- One side of the landing gear of an 87 g toy quadcopter; two are fitted, so 400,000 a year.
- Datum: the floor under the craft's centre; x toward this side, y along the craft, z up, in mm.
- It plugs into two sockets in the shell, at x 29, y ±29, with mouths at z 43.6. Each is 9.2 deep, 5.5 across at its inner end and 5.66 at the mouth, with a flat 2.0 from its axis on the side toward the craft's middle.
- Beyond its inner rim each socket opens into a room 7 across and 3 high.
- A camera hangs between the two sides, out to x 18.6 and down to z 19.3. It must stay clear of the floor.
- Worst landing: 10 N inward, at floor level, midway between the sockets.
- It is fitted from below without tools and must not drop off in flight.

Two legs joined by a bar share the sideways 10 N. Each socket sees 5 N x 43.6 mm = 218 N mm, about 26 MPa in the peg; the bar's middle sees about 33. ABS yields near 40. The legs spread from y 29 to 34.4 for a longer stance, and two pads under the bar touch the floor.

It is one ABS moulding. Legs and bar are cored from the inner side to 1.05 mm walls, which keeps them light and lets the mould open straight along x.

Each leg's shoulder seats on the socket's mouth, so landing loads bypass the catch. The 7 mm peg has a key face against the socket's flat, so the skid goes in one way round only. Beside it stands a clip 1.2 mm thick, with a square barb that catches 0.5 mm over the inner rim. The barb stands 0.25 mm past the rim when seated, so that moulding scatter does not stop it clicking in.

The model, in CadQuery:

```python
"""Skid."""

import math
import cadquery as cq

DRAFT = 1.0
PLAY = 0.1
LEAD_IN = 30  # the face of a barb that leads in, against its way; the face that holds is square
SOCKET_XY = 29
SOCKET_Z = 43.6
SKID_PEG_D, SKID_PEG_L, SKID_PEG_FLAT = 5.4, 7, 0.5
SKID_KEY = 1.9  # peg and socket are flat on the inner side, so that a skid fits only with its legs spread
SKID_CATCH_Z, SKID_CLIP_T, SKID_CLIP_W, SKID_BARB = 52.8, 1.2, 3.4, 0.5
SKID_CATCH_ROOM = 0.25  # between barb and rim when the leg is seated, so that every clip clicks in
SKID_X, SKID_Y, SKID_BAR_Z, SKID_BEND_R, SKID_WALL = 33.2, 34.4, 3, 6, 1.05
LEG = ((SOCKET_Z, SOCKET_XY, SOCKET_XY, 5.8, 6.4), (36, 31.2, 31, 5.4, 6), (25, 33, 33.5, 4.8, 5.1), (SKID_BAR_Z + 2 * SKID_BEND_R, SKID_X, SKID_Y, 4.1, 4))
SKID_RIB_YS = (-14, 0, 14)
FOOT_Y, FOOT_L, FOOT_W = 27, 7.5, 2.8
HALF_OVAL = ((0, 1), (1.016, 1), (1.016, 1), (1.016, 0.6), (1.016, -0.6), (1.016, -1), (1.016, -1), (0, -1))  # poles of half a full oval
LOFT_STEPS = 16  # from joint to joint of the oval bar


def lean(height, degrees=DRAFT):
    return height * math.tan(math.radians(degrees))


def pin(d, root, tip, draft=DRAFT):
    """A drafted round, d across at the height tip and wider toward root."""
    length = tip - root
    return cq.Workplane(obj=cq.Solid.makeCone(d / 2 + lean(length, draft), d / 2, length, cq.Vector(0, 0, root)))


def pad(x, y, length, width, root, tip, draft=DRAFT, corner=0):
    """A drafted block, length by width at the height tip and larger toward root."""
    grow = lean(abs(tip - root), draft)
    outlines = []
    for z, more in ((root, grow), (tip, 0)):
        outline = cq.Sketch().rect(length + 2 * more, width + 2 * more)
        if corner:
            outline = outline.vertices().fillet(corner + more).reset()
        outlines.append(outline.moved(cq.Location((x, y, z))))
    return cq.Workplane("XY").placeSketch(*outlines).loft(ruled=True)


def turned(points):
    """The outline (radius, height) revolved about Z."""
    return cq.Workplane("XZ").polyline(points).close().revolve(360, (0, 0, 0), (0, 1, 0))


def across(turn):
    """The direction of a section's width, turned from Y about X."""
    return cq.Vector(0, math.cos(math.radians(turn)), -math.sin(math.radians(turn)))


def oval(centre, across, up, width, height):
    """The full oval section of legs and bar, as the poles of its two halves."""
    centre, up = cq.Vector(centre), cq.Vector(up)
    return [[centre + across * (side * a * width / 2) + up * (side * b * height / 2) for a, b in HALF_OVAL] for side in (1, -1)]


def trapezium(centre, across, up, width, height):
    """The section of a drafted groove, from its floor at centre to its mouth."""
    centre, up = cq.Vector(centre), cq.Vector(up)
    corners = [centre + across * (side * (width / 2 + lean(rise))) + up * rise for side, rise in ((-1, 0), (1, 0), (1, height), (-1, height))]
    return [[a, b] for a, b in zip(corners, corners[1:] + corners[:1])]


def spans(sections):
    """From the first section to the last by way of joints midway between the others: each joint, the section that draws the span, and the next joint."""
    joints = [sections[0], *([[(p + q) * 0.5 for p, q in zip(*pair)] for pair in zip(a, b)] for a, b in zip(sections[1:-2], sections[2:-1])), sections[-1]]
    return list(zip(joints, sections[1:-1], joints[1:]))


def bar(sections):
    """A loft of oval sections, which rounds each of them off like a corner."""
    parts = []
    for span in spans(sections):
        wires = []
        for step in range(LOFT_STEPS + 1):
            t = step / LOFT_STEPS
            halves = [[p * (1 - t) ** 2 + q * (2 * t * (1 - t)) + r * t**2 for p, q, r in zip(*net)] for net in zip(*span)]
            wires.append(cq.Wire.assembleEdges([cq.Edge.makeBezier(poles) for poles in halves]))
        parts.append(cq.Solid.makeLoft(wires))
    return cq.Workplane(obj=parts[0].fuse(*parts[1:], tol=1e-4))


def groove(sections):
    """The same along straight-sided sections."""
    sides = [
        cq.Face.makeRuledSurface(*(cq.Edge.makeBezier(list(poles)) for poles in zip(*net)))
        for span in spans(sections)
        for net in zip(*span)
    ]
    ends = [cq.Face.makeFromWires(cq.Wire.makePolygon([a for a, _ in section], close=True)) for section in (sections[0], sections[-1])]
    return cq.Workplane(obj=cq.Solid.makeSolid(cq.Shell.makeShell(sides + ends)))


def skid_rows():
    """Down one leg and round the bend to the start of the bar: x, y, z, thickness, width, and how far the section is turned."""
    *_, thick, wide = LEG[-1]
    bend = [(SKID_X, SKID_Y, SKID_BAR_Z, thick, wide * math.sqrt(2), 45), (SKID_X, SKID_Y - 2 * SKID_BEND_R, SKID_BAR_Z, thick, wide, 90)]
    return [(x, y, z, thick, wide, 0) for z, x, y, thick, wide in LEG] + bend


def skid_peg():
    """A peg with a flat and a key face, and beside it a clip whose square barb points along Y and catches on the rim of the socket."""
    r, reach = SKID_PEG_D / 2, SKID_BARB + PLAY / 2
    crest = SKID_CATCH_Z + SKID_CATCH_ROOM
    top = crest + 0.3 + 0.7 / lean(1, LEAD_IN)
    clip = (
        pin(SKID_PEG_D, SOCKET_Z, crest, 0.5)
        .union(turned([(0, crest), (r, crest), (r, crest + 0.3), (r - 0.7, top), (0, top)]).translate((0, reach, 0)))
        .intersect(pad(0, r - SKID_CLIP_T + 2, SKID_CLIP_W, 4, SOCKET_Z, top, 0))
    )
    peg = (
        pin(SKID_PEG_D + 2 * lean(crest - SOCKET_Z - SKID_PEG_L, 0.5), SOCKET_Z, SOCKET_Z + SKID_PEG_L, 0.5)
        .faces(">Z")
        .edges()
        .chamfer(0.4)
        .intersect(
            cq.Workplane("XY", origin=(-SKID_KEY, SKID_PEG_FLAT - SKID_PEG_D, SOCKET_Z))
            .box(SKID_PEG_D, SKID_PEG_D, SKID_PEG_L, centered=False)
        )
    )
    return [peg, clip]


def skid_grooves(wall):
    """Legs and bar are cored from the inner side, the bar between ribs."""
    half, (_, x, _, thick, wide) = skid_rows(), LEG[-1]
    rows = [tuple(a + (b - a) * 0.2 for a, b in zip(*half[:2])), *half[1:], (x, SKID_RIB_YS[-1] + wall / 2, SKID_BAR_Z, thick, wide, 90)]
    leg = groove([trapezium((x + thick / 2 - wall, y, z), across(turn), (-1, 0, 0), wide - 2 * wall / math.cos(math.radians(turn % 90)), thick) for x, y, z, thick, wide, turn in rows])
    pockets = [
        pad(-SKID_BAR_Z, (a + b) / 2, wide - 2 * wall, b - a - wall, x - thick, x + thick / 2 - wall).rotate((0, 0, 0), (0, 1, 0), 90)
        for a, b in zip(SKID_RIB_YS, SKID_RIB_YS[1:])
    ]
    return [leg, leg.mirror("XZ"), *pockets]


half = skid_rows()
rows = half + [(x, -y, z, thick, wide, 180 - turn) for x, y, z, thick, wide, turn in half[::-1]]
skid = bar([oval((x, y, z), across(turn), (1, 0, 0), wide, thick) for x, y, z, thick, wide, turn in rows])
for y in (FOOT_Y, -FOOT_Y):
    skid = skid.union(pad(SKID_X, y, FOOT_W, FOOT_L, SKID_BAR_Z - 1, 0, 0, 0.8))
for part in skid_peg():
    part = part.translate((SOCKET_XY, SOCKET_XY, 0))
    skid = skid.union(part).union(part.mirror("XZ"))
for core in skid_grooves(SKID_WALL):
    skid = skid.cut(core)

result = skid
```
